- A survey drone has two payload bays, and each needs a tray that hangs on soft mounts. With 30 aircraft a year that makes 60 trays, and both bays should take the same one.
- Datum: the tray's centre, x across the aircraft, y along it.
- Four rubber mounts, 15 mm in diameter with M4 threads, stand on the tray at x ±60, y ±50. They hang from rails above.
- The payload sits on top, up to 2.5 kg, held from below by two M4 screws at x ±42, y 0. Its base is 100 mm wide and 74 or 80 long.
- A camera's lens, 58 mm across, points down through the centre.
- Launch: 12.7 g along y. Parachute opening: 6 g downward.
- The bay is dry.

Everything the tray touches lies in one plane, so it can be a flat sheet: 3 mm five-ply birch plywood, laser-cut to 136 x 120 mm with R8 corners. That leaves 8 mm from the mounts' centres to the side edges and 10 mm to the ends.

The 62 mm hole in the middle clears the lens by 2 mm all round. A payload without a lens just covers it, so one tray serves both bays.

The hole also sets the weakest section, the strip between it and the side edge. When the parachute opens, the payload presses down with 2.5 x 6 x 9.81 = 147 N. If all of that came in at the two screws, each strip would see 37 N x 50 mm on 49 mm³, or 38 N/mm². Good birch plywood bears that along the grain of its faces, and the payload's base spreads the load further. Across that grain, thin three-ply sheet bears only about 10 N/mm², so every tray must be cut with the face grain along y, the way the strips run. The strips ahead of the hole and behind it then bend across the grain. The screws stand 18 mm inboard of the mounts, so the same load gives each of these two strips 37 N x 18 mm on 29 x 3²/6 = 43.5 mm³, or 15 N/mm². That is too much for three plies, so the sheet must have five: it then bears about 50 N/mm² along the face grain and over 20 across it.

All six screw holes are 4.5 mm, which gives the M4 screws some play.

The part in FreeCAD (millimetres):

```python
"""Payload tray."""

import FreeCAD as App
import Part
from FreeCAD import Vector

THIN = 3
DAMPER_X = 60
DAMPER_PITCH = 100
PAYLOAD_TRAY = (136, 120)
CAMERA_SCREW_X = 42
LENS_D = 58


def holes(shape, d, *centres):
    return shape.cut([Part.makeCylinder(d / 2, THIN + 2, Vector(x, y, -THIN / 2 - 1)) for x, y in centres])


def pair(x, y):
    return (x, y), (-x, y)


length, width = PAYLOAD_TRAY
tray = Part.makeBox(length, width, THIN, Vector(-length / 2, -width / 2, -THIN / 2))
corners = [e for e in tray.Edges if abs(e.CenterOfMass.z) < 0.01]
tray = tray.makeFillet(8, corners)
tray = holes(tray, LENS_D + 4, (0, 0))
tray = holes(tray, 4.5, *pair(CAMERA_SCREW_X, 0), *pair(DAMPER_X, DAMPER_PITCH / 2), *pair(DAMPER_X, -DAMPER_PITCH / 2))

result = tray
Part.show(result)
```
